- Middle upright of a welded hoop on a mobile robot. It stiffens the hoop and hides the cables that run up to the screen.
- Lower neighbour: a cross rail, 30 mm deep, with its top 20 mm above the deck.
- Upper neighbour: the hoop's top rail, 30 mm deep, with its underside 530 mm above the deck.
- Both rails have a 20.5 mm hole on the post's centre line. A plastic conduit, 20 mm outside, goes through after welding and coating.
- Load: a push of 200 N, fore and aft, 570 mm above the deck, shared by three uprights.
- No cable may show, and nothing inside may catch the conduit.

The post has to be a straight, smooth sleeve and a strut at once, and square tube is both. It is S235, 30 × 30 × 2 mm, sawn to 510 mm so that it fits exactly between the rails, and coated with the welded hoop.

Its 30 mm sides match the rails, which gives flush faces front and rear. The left and right sides take plain fillet welds. The flush faces take groove welds, which fill the hollow over the rails' rounded corners and carry most of the bending from the push. The 26 mm bore leaves 3 mm round the conduit, enough for weld spatter and a small misalignment of the rails' holes.

A third of the push, 67 N, acts 550 mm above the post's foot: 37 N m on a section modulus of about 1,865 mm³, or 20 MPa. There are no holes in the post itself, so nothing weakens it and it has no edge that can catch the conduit. The lower rail does have one: its 20.5 mm hole leaves a ledge of 2.75 mm inside the bore, and the conduit's end can stray by 3 mm. The conduit must therefore go down with a tapered plug in its lower end, 10 mm across at the tip, which is taken out under the deck.

CAD program (build123d, mm):

```python
"""Centre post. z = 0 is its foot, 20 mm above the deck; DECK_Z and HOOP_Z are heights above the ground."""

from build123d import *

DECK_Z = 360
TUBE_W, TUBE_D, TUBE_WALL, TUBE_R = 40, 30, 2, 3
HOOP_Z = 930
HOOP_KNEE = HOOP_Z - TUBE_W
FOOT_RAIL_H = 20


def tube(plane, wide, high, start, end):
    """Adds a length of rectangular steel tube along the plane's normal."""
    with BuildSketch(plane.offset(start)) as section:
        RectangleRounded(wide, high, TUBE_R)
        RectangleRounded(wide - 2 * TUBE_WALL, high - 2 * TUBE_WALL, TUBE_R - TUBE_WALL, mode=Mode.SUBTRACT)
    extrude(section.sketch, amount=end - start)


LEG_L = HOOP_KNEE - DECK_Z
CENTRE_POST_L = LEG_L - FOOT_RAIL_H

with BuildPart() as post:
    tube(Plane.XY, TUBE_D, TUBE_D, 0, CENTRE_POST_L)

result = post.part
```
